Inside the flooded fairing of an underwater vehicle, just behind the arch of each side propeller, is a space to fill with buoyancy. It should give at least 0.6 kg of lift in seawater.

The port side is described; starboard is its mirror. Distances are outward from the centreline and up from the fairing's seam:

- Length fore and aft: 51 mm.
- Fairing's inside: 106.8 mm radius, centred 184 out and 8 down for the half above the seam, 8 up for the half below.
- A pod's slot ends 110 out.
- The frame's top lies 32.2 below the seam, and needs the space below it out to 228.
- The deck's underside is 98.8 up, but out to 150 the deck is sunk, and its underside comes down to 96.4.
- The arch's lip cuts across the shoulder. Along a line that rises outward at 40° from the centreline, 218 below the seam, it lies 357.8 mm out.

Depth is 200 m (20 bar). 24 a year.

Lift comes from volume, so the slab follows every boundary closely. I rout it from rigid closed-cell foam of 250 kg/m³, which crushes at 50 bar and so works safely at 20. One thickness, 50.8 mm, fills the length, and the whole profile can be cut from one face.

The outer edge follows the fairing with 0.05 mm to spare, so it can be glued there. The inner edge stands at 112 mm, clear of the slot. A notch at the top, out to 152 mm, clears the sunken part of the deck. Below the frame's top, foam remains only beyond 232 mm, where it hangs down behind the fairing's side.

The arch's lip would meet the shoulder. A flat cut, square to the 40° line at 354.8 mm, takes up to 28 mm off it and clears the lip by about 3 mm.

The profile is about 19,400 mm², so the slab holds nearly one litre. That gives 0.98 × (1.025 - 0.25) = 0.76 kg of lift. The slab is the same both ways up its thickness, so turning it over serves the other side.

CAD program (FreeCAD, mm):

```python
"""Arch foam."""

import math

import FreeCAD as App
import Part
from FreeCAD import Vector

hull_half, hull_r, hull_depth = 294, 110, 102
aft_z = 396  # the parting line, which is the fairing's seam: its height above the floor, aft
shell = 3.2
cant, cross_z = 40, 178  # the side shafts' slope, and the height at which their axes cross
facet_from = 358
aft_skirt_x = 228
foam_x = 112
foam_step = (152, 15)
foam_gap = 0.05
fore_slab = 50.8
sink = hull_r - hull_depth  # the shoulders' centres lie beyond the parting line, which gives them draft
side_x = hull_half - hull_r
tube_d = 34.925
plate = 6.35
frame_z = 340
frame_top = frame_z + tube_d / 2
fillet_r = 9


def arc(start, centre, radius, angle, end):
    """An arc from start to end, by way of the point at the given angle about its centre."""
    a = math.radians(angle)
    middle = centre + Vector(radius * math.cos(a), radius * math.sin(a), 0)
    return Part.Arc(start, middle, end).toShape()


def slab_outline():
    """The fairing's inside across the port half, above and outboard of the frame; heights from the parting line."""
    r, floor = hull_r - shell - foam_gap, frame_top + plate - aft_z
    top = r - sink
    step_x, step_y = foam_step[0], hull_depth - foam_step[1]
    skirt_x = aft_skirt_x + 4
    skirt_y = sink - math.sqrt(r**2 - (skirt_x - side_x)**2)
    seam = Vector(side_x + math.sqrt(r**2 - sink**2), 0, 0)

    p1 = Vector(foam_x, floor, 0)
    p2 = Vector(skirt_x - fillet_r, floor, 0)
    p3 = Vector(skirt_x, floor - fillet_r, 0)
    p4 = Vector(skirt_x, skirt_y, 0)
    p5 = Vector(side_x, top, 0)
    p6 = Vector(step_x, top, 0)
    p7 = Vector(step_x, step_y + fillet_r, 0)
    p8 = Vector(step_x - fillet_r, step_y, 0)
    p9 = Vector(foam_x, step_y, 0)

    edges = [
        Part.LineSegment(p1, p2).toShape(),
        arc(p2, Vector(skirt_x - fillet_r, floor - fillet_r, 0), fillet_r, 45, p3),
        Part.LineSegment(p3, p4).toShape(),
        arc(p4, Vector(side_x, sink, 0), r, -30, seam),
        arc(seam, Vector(side_x, -sink, 0), r, 45, p5),
        Part.LineSegment(p5, p6).toShape(),
        Part.LineSegment(p6, p7).toShape(),
        arc(p7, Vector(step_x - fillet_r, step_y + fillet_r, 0), fillet_r, -45, p8),
        Part.LineSegment(p8, p9).toShape(),
        Part.LineSegment(p9, p1).toShape(),
    ]
    return Part.Face(Part.Wire(edges))


def make_arch_foam():
    """Its shoulder is cut back, to clear the arch's countersunk lip."""
    part = slab_outline().extrude(Vector(0, 0, fore_slab))
    facet = Part.makeBox(hull_r, 2 * hull_half, fore_slab, Vector(facet_from - shell, -hull_half, 0))
    facet.rotate(Vector(0, 0, 0), Vector(0, 0, 1), cant)
    facet.translate(Vector(0, cross_z - aft_z, 0))
    return part.cut(facet)


result = make_arch_foam()
Part.show(result)
```
